The socket end of a fibre-optic attenuator ships with its alignment tube closed against dust. Design the closure. Distances run forward from the socket's mouth, on the axis.

- Socket: 4.7 mm square at the mouth, narrowing to 4.63 at its floor, at 10.5.
- Brass alignment tube: stands up from the floor, 2.8 mm outside, with its open end at 7.1. The end has a 0.15 mm chamfer and a 1.4 mm bore. The optical face lies at least 3.6 mm inside and must stay untouched.
- Hold by friction on the tube alone, and stop at a definite depth.
- Fingers must reach it behind the mouth and pull it out. Anything there stays under 6.7 mm across, the width of the socket's body.
- Dry storage, −40 to +75 °C.
- 300,000 a year, one for each attenuator.

The tube's end is 7.1 mm down a narrow socket, so the closure is a long hollow stem in moulded LDPE. It is 17.1 mm overall and tapers from 4.5 mm to 4.23 mm at its mouth, clear of the 4.63 mm opening.

The mouth slips over the tube with a 2.85 mm bore. Three ribs reach in to a 2.6 mm circle and supply the friction. At 2.5 mm deep the bore steps down to 2.3 mm, and that step lands on the flat of the tube's end. The stem thus stops 0.9 mm short of the socket's floor, and nothing enters the tube.

The hollow runs on to within 1 mm of the closed end, which keeps the wall near 1 mm instead of a solid 4.5 mm core. A flange 6.1 mm across sits at the end of the 7.5 mm that stands out, where fingers can grip it.

The model, in FreeCAD:

```python
"""Dust plug. Its closed end is at z = 0, 7.5 mm behind the socket's mouth; its own mouth points to -z, which is forward in the brief."""

from math import radians, tan
import FreeCAD as App
import Part
from FreeCAD import Vector

DRAFT = 0.5
CORNER = 0.3
TUBE_D = 2.8
DUST_L, DUST_D, DUST_FLANGE_D, DUST_FLANGE_L, DUST_FLARE = 17.1, 4.5, 6.1, 1, 0.9
CAP_PLAY, CAP_GRIP, CAP_END = 0.05, 0.2, 1  # on the diameter: the bore is this much loose, its ribs this much tight
CRUSH_COUNT, CRUSH_R, CRUSH_LEAD = 3, 0.3, 0.8
DUST_DEPTH, DUST_STEP_D, DUST_CRUSH_L = 2.5, 2.3, 1.6  # the dust plug's step lands on the guide tube
length = DUST_L
stem_d = DUST_D
taper = DRAFT
flange_d = DUST_FLANGE_D
flange_l = DUST_FLANGE_L
flare = DUST_FLARE
pin_d = TUBE_D
depth = DUST_DEPTH
step_d = DUST_STEP_D
crush_l = DUST_CRUSH_L

stem_l = length - flange_l - flare
mouth_r = stem_d / 2 - stem_l * tan(radians(taper))
bore_r, crest_r = (pin_d + CAP_PLAY) / 2, (pin_d - CAP_GRIP) / 2
step_r, step_z = step_d / 2, depth - length


def turned(points):
    outline = Part.makePolygon([Vector(r, 0, z) for r, z in points + points[:1]])
    return Part.Face(outline).revolve(Vector(0, 0, 0), Vector(0, 0, 1), 360)


cap = turned([
    (0, 0), (0, -CAP_END), (step_r + (step_z + CAP_END) * tan(radians(DRAFT)), -CAP_END), (step_r, step_z), (bore_r, step_z),
    (bore_r, -length), (mouth_r, -length), (stem_d / 2, stem_l - length), (flange_d / 2, -flange_l), (flange_d / 2, 0),
])
rims = [e for e in cap.Edges if isinstance(e.Curve, Part.Circle) and abs(e.Curve.Radius - flange_d / 2) < 1e-6]
cap = cap.makeFillet(CORNER, rims)

crush_z = step_z - crush_l
rib = turned([(0, step_z), (CRUSH_R, step_z), (CRUSH_R, crush_z), (CRUSH_R / 5, crush_z - CRUSH_LEAD), (0, crush_z - CRUSH_LEAD)])
rib = rib.translated(Vector(crest_r + CRUSH_R, 0, 0))
ribs = [rib.rotated(Vector(0, 0, 0), Vector(0, 0, 1), 90 + i * 360 / CRUSH_COUNT) for i in range(CRUSH_COUNT)]

result = cap.fuse(ribs)
Part.show(result)
```
